On a tracked carrier, six upright sleeves of square steel tube hang under thin-walled cross tubes, and we need the piece that joins each sleeve's top to its cross tube. The sleeves are 50 or 40 mm square with 4 mm walls, their outer face flush with the inner face of a side wall; the cross tube runs square to that wall, is 35 or 40 mm wide with a 2 mm floor, and its centre line lies up to 8 mm to one side of the sleeve's axis, while the wall's lower edge is 6.5 mm below the tube's floor. A leg brings up to 4.4 kN upward and 410 N m of bending along the cross tube, outdoors, and one design should serve all 1,800 places a year.

The danger is the cross tube's 2 mm floor. With 410 N m across a 40 mm sleeve, two opposite walls push and pull with 410 / 0.036 = 11.4 kN each, and that has to reach the tube's sides.

A flat S355 plate does this, laser cut with no further work and weldable to everything round it. It is 58 mm square. The farthest tube edge lies 8 + 20 = 28 mm from the sleeve's axis, so a half width of 29 just covers it, and leaves 4 mm beside a 50 mm sleeve for a weld. One edge butts on the side wall.

At 6 mm thick the pad ends 0.5 mm above the wall's lower edge, so one fillet can join wall, pad and sleeve. A 28 mm hole, 20 mm from the wall, saves weight and falls inside the opening of either sleeve.

The part in build123d (millimetres):

```python
"""Leg pad. Seats all four walls of a sleeve, and takes the leg's moment past the thin floor of the cross tube to its sides; the hole lightens it inside the sleeve"""

import math
from build123d import *

STOUT = 6
SLEEVE_TUBE = (40, 40, 4)
LEG_PAD = 58
LEG_PAD_HOLE = 28


def path_edges(points, closed):
    """Lines through (x, y) points; a third number rounds that corner."""
    n, ends, edges = len(points), [], []
    for k, point in enumerate(points):
        here, radius = Vector(*point[:2]), point[2] if len(point) > 2 else 0
        if not radius or not closed and k in (0, n - 1):
            ends.append((here, None, here))
            continue
        back, on = ((Vector(*points[j % n][:2]) - here).normalized() for j in (k - 1, k + 1))
        half = math.radians(back.get_angle(on)) / 2
        reach = radius / math.tan(half)
        ends.append((here + back * reach, here + (back + on).normalized() * radius * (1 / math.sin(half) - 1), here + on * reach))
    for k, (start, middle, end) in enumerate(ends):
        if middle is not None:
            edges.append(Edge.make_three_point_arc(start, middle, end))
        if (closed or k < n - 1) and (ends[(k + 1) % n][0] - end).length > 1e-6:
            edges.append(Edge.make_line(end, ends[(k + 1) % n][0]))
    return edges


def facing_up(wire):
    face = Face(wire)
    return face if face.normal_at().Z > 0 else -face


def outline(points):
    return facing_up(Wire(path_edges(points, True)))


def window(x0, x1, y0, y1, r=0):
    return outline([(x0, y0, r), (x1, y0, r), (x1, y1, r), (x0, y1, r)])


def disc(centre, d):
    return Face(Wire.make_circle(d / 2, Plane((*centre, 0))))


face = window(-LEG_PAD / 2, LEG_PAD / 2, 0, LEG_PAD, 2)
t = STOUT
holes = [((0, SLEEVE_TUBE[1] / 2), LEG_PAD_HOLE)]
cuts = ()

with BuildPart() as part:
    extrude(face, t, dir=(0, 0, 1))
    for cut in [*cuts, *(disc(*hole) for hole in holes)]:
        extrude(cut, t, dir=(0, 0, 1), mode=Mode.SUBTRACT)

result = part.part
```
